One plate joins a robot's vertical axis to the slider of its horizontal axis, 200 times a year. Seen from the front and measured from the middle of the slider's table (right and up positive), the table behind has M5 threads at ±22.5, ±22.5 and 4 mm dowels at 0, ±22.5; the vertical axis in front is 44 mm wide, centred at -8, and needs M3 threads at -26 and 10, at heights 95, 32, -31 and -94, and 3 mm dowels at -8, heights 49 and -76; its rail screws end only 0.2 mm short of its back, at -8 and every 25 mm from -88.5 to 86.5, and need room in the plate; a cable bracket behind takes M3 at -23, heights 57 and 102; and a chain arm, a bar 20 x 13 mm, runs back from the top at 20, its upper face at 113, with its end narrowed to 14.5 mm, from 15.5 to 30, and an M4 down through it at 20, 5 mm from the plate's back. The 3 kg payload and the vertical axis pull it forward with about 4 N·m, and a gripper that jams at the vertical axis's table, 57 mm in front of the plate's mid-plane, bends it with 1070 N × 57 mm, about 60 N·m.

The plate's work is to place two dowelled patterns true to each other, so it is milled from 6061-T6, 60 x 222 x 10 mm.

Its left edge is flush with the vertical axis at -30. It runs from -109, 15 mm below the lowest screws, to 113 at the arm's upper face.

Two of the M5 heads lie behind the vertical axis, so all four are sunk 5.5 mm, with 4.5 mm of metal under them. Across that row about 36 mm of width remains, and a jam puts 60,000 / (36 × 10² / 6) = 100 MPa there, a little over a third of the alloy's yield strength.

One table dowel has a round hole and the other a slot that points at it, so small errors of spacing do not jam them. The arm's end is let into a pocket 9 mm deep in the upper right corner and held by one M4. Its flat end lies against the 1 mm of metal left in front, which keeps it from turning; the pocket's side wall stands 1.6 mm clear.

The model, in FreeCAD:

```python
"""Adapter, lying on its back: x runs right and y up from the middle of the slider's table, z forward from the back face.

So DOWN drills backward, and RIGHT drills downward. ADAPTER_Z, X_HEIGHT and ANGLE_Z are heights in the machine, where the table's middle stands at 237.
"""

import FreeCAD as App
import Part
from FreeCAD import Vector

PITCH = {2: 0.4, 2.5: 0.45, 3: 0.5, 4: 0.7, 5: 0.8}  # ISO 261 coarse threads
CLEAR = {2: 2.4, 2.5: 2.9, 3: 3.4, 4: 4.5, 5: 5.5}  # ISO 273 medium holes
REAM_STOCK, REAM_ROOM = 0.2, 0.6  # a reamed hole is drilled this much smaller and, if blind, deeper
SLIP = 0.02
SLOT_ROOM = 0.6  # the second dowel of a pair lies in a slot this much longer than wide
EDGE_BREAK = 0.3  # on cut edges, and as the lead-in of dowel holes
TONGUE_L = 7
FOOT_L = 28


class Module:
    """The sizes of one linear module, and those that follow from them."""

    rail_x = TONGUE_L + FOOT_L + 1


ADAPTER_W, ADAPTER_T, ADAPTER_Z = 60, 10, (128, 350)  # the left edge, flush with the Z base
X_HEIGHT, X_START = 237, -268


class X(Module):
    tool, tool_thread, dowel = (22.5, 22.5), 5, 4
    pose = 276


class Z(Module):
    length = 369
    dowel = 3
    mounts, mount_y, mount_thread, base_dowels = range(37, 227, 63), 18, 3, (83, 208)
    rail, rail_pitch = (319, 12, 8), 25  # MGN12 rail


ADAPTER_X = X_START + X.pose
ADAPTER_LOW, ADAPTER_HIGH = (z - X_HEIGHT for z in ADAPTER_Z)
ADAPTER_R, ADAPTER_COUNTER = 1, (10, 5.5)
Z_DOWEL_DEEP = 6
ARM_W = 20
ARM_H = 13
ARM_R = 1.6
ARM_LIP = 1
ARM_SCREW = 4
ARM_TENON = 14.5
ARM_X = ADAPTER_X + (ADAPTER_W - ARM_W) / 2
ANGLE_Z = 314
ANGLE_HOLES = [(7, z) for z in (-20, 25)]
ANGLE = Vector(ADAPTER_X - ADAPTER_W / 2, ADAPTER_T, ANGLE_Z)
DOWN = Vector(0, 0, -1)
RIGHT = Vector(0, -1, 0)
SIDES = (-1, 1)


def rod(at, way, d, length):
    return Part.makeCylinder(d / 2, length, at, way)


def funnel(at, way, mouth, d):
    return Part.makeCone(mouth / 2, d / 2, (mouth - d) / 2, at, way)


def clearance(at, way, size, depth, counter):
    return [rod(at, way, CLEAR[size], depth), rod(at, way, *counter)]


def reamed(at, way, d, depth, through=True):
    tools = [rod(at, way, d, depth)]
    if not through:
        tools.append(rod(at, way, d - REAM_STOCK, depth + REAM_ROOM))
    tools.append(funnel(at, way, d + 2 * EDGE_BREAK, d))
    return tools


def dowel_slot(at, way, along, d, depth):
    half, side = along * (SLOT_ROOM / 2), way.cross(along) * (d / 2)
    tip = along * ((SLOT_ROOM + d) / 2)
    a, b = at + half + side, at + half - side
    c, e = at - half - side, at - half + side
    outline = Part.Wire([
        Part.Arc(a, at + tip, b).toShape(),
        Part.LineSegment(b, c).toShape(),
        Part.Arc(c, at - tip, e).toShape(),
        Part.LineSegment(e, a).toShape(),
    ])
    return Part.Face(outline).extrude(way * depth)


def dowel_pair(first, second, way, d, depth):
    """The first reamed hole sets the place; the second becomes a slot with a slip fit that points at it, and sets only the angle."""
    along = (second - first).normalize()
    return reamed(first, way, d, depth) + [dowel_slot(second, way, along, d + SLIP, depth)]


def tapped(at, way, size, depth):
    return [rod(at, way, size, depth)]


def blind(at, way, size, thread):
    return [rod(at, way, size - PITCH[size], thread + 3 * PITCH[size]), rod(at, way, size, thread)]


def about(size, middle=0):
    return middle - size / 2, middle + size / 2


def corners(x, y):
    return [(i * x, j * y) for i in SIDES for j in SIDES]


def rounded_slab(xs, ys, zs, r):
    box = Part.makeBox(xs[1] - xs[0], ys[1] - ys[0], zs[1] - zs[0], Vector(xs[0], ys[0], zs[0]))
    return box.makeFillet(r, [e for e in box.Edges if e.BoundBox.ZLength > 1])


def rail_holes(m):
    gaps = (m.rail[0] - 10) // m.rail_pitch
    return [m.rail[0] / 2 + (k - gaps / 2) * m.rail_pitch for k in range(gaps + 1)]


def adapter_holes():
    def front(x, z):
        return Vector(x - ADAPTER_X, z - X_HEIGHT, ADAPTER_T)

    relief = [Z.length - Z.rail_x - x for x in rail_holes(Z)]
    return {
        "table": [clearance(Vector(x, y, ADAPTER_T), DOWN, X.tool_thread, ADAPTER_T, ADAPTER_COUNTER) for x, y in corners(*X.tool)],
        "x dowel": [dowel_pair(*(Vector(0, s * X.tool[1], ADAPTER_T) for s in SIDES), DOWN, X.dowel, ADAPTER_T)],
        "z dowel": [reamed(front(0, Z.length - x), DOWN, Z.dowel, Z_DOWEL_DEEP, False) for x in Z.base_dowels],
        "z base": [tapped(front(s * Z.mount_y, Z.length - x), DOWN, Z.mount_thread, ADAPTER_T) for x in Z.mounts for s in SIDES],
        "relief": [[rod(front(0, z), DOWN, 4.5, 1)] for z in relief if z > ADAPTER_Z[0]],
        "angle": [tapped(front(ANGLE.x + x, ANGLE.z + z), DOWN, 3, ADAPTER_T) for x, z in ANGLE_HOLES],
        "arm": [blind(Vector(ARM_X - ADAPTER_X, ADAPTER_HIGH - ARM_H, ADAPTER_T - ARM_LIP - ARM_SCREW), RIGHT, 4, 8.5)],
    }


p = rounded_slab(about(ADAPTER_W), (ADAPTER_LOW, ADAPTER_HIGH), (0, ADAPTER_T), ADAPTER_R)

# the arm's seat
p = p.cut(rounded_slab(
    about(2 * (ARM_TENON + ARM_R), ADAPTER_W / 2), about(2 * ARM_H, ADAPTER_HIGH), (0, ADAPTER_T - ARM_LIP), ARM_R
))

for group in adapter_holes().values():
    for hole in group:
        for tool in hole:
            p = p.cut(tool)

# the lead-in of the dowel slot
slot_at = Vector(0, X.tool[1], ADAPTER_T)
mouth = [e for e in p.Edges if (e.CenterOfMass - slot_at).Length < X.dowel / 2 + EDGE_BREAK]
p = p.makeChamfer(EDGE_BREAK, mouth)

result = p
Part.show(result)
```
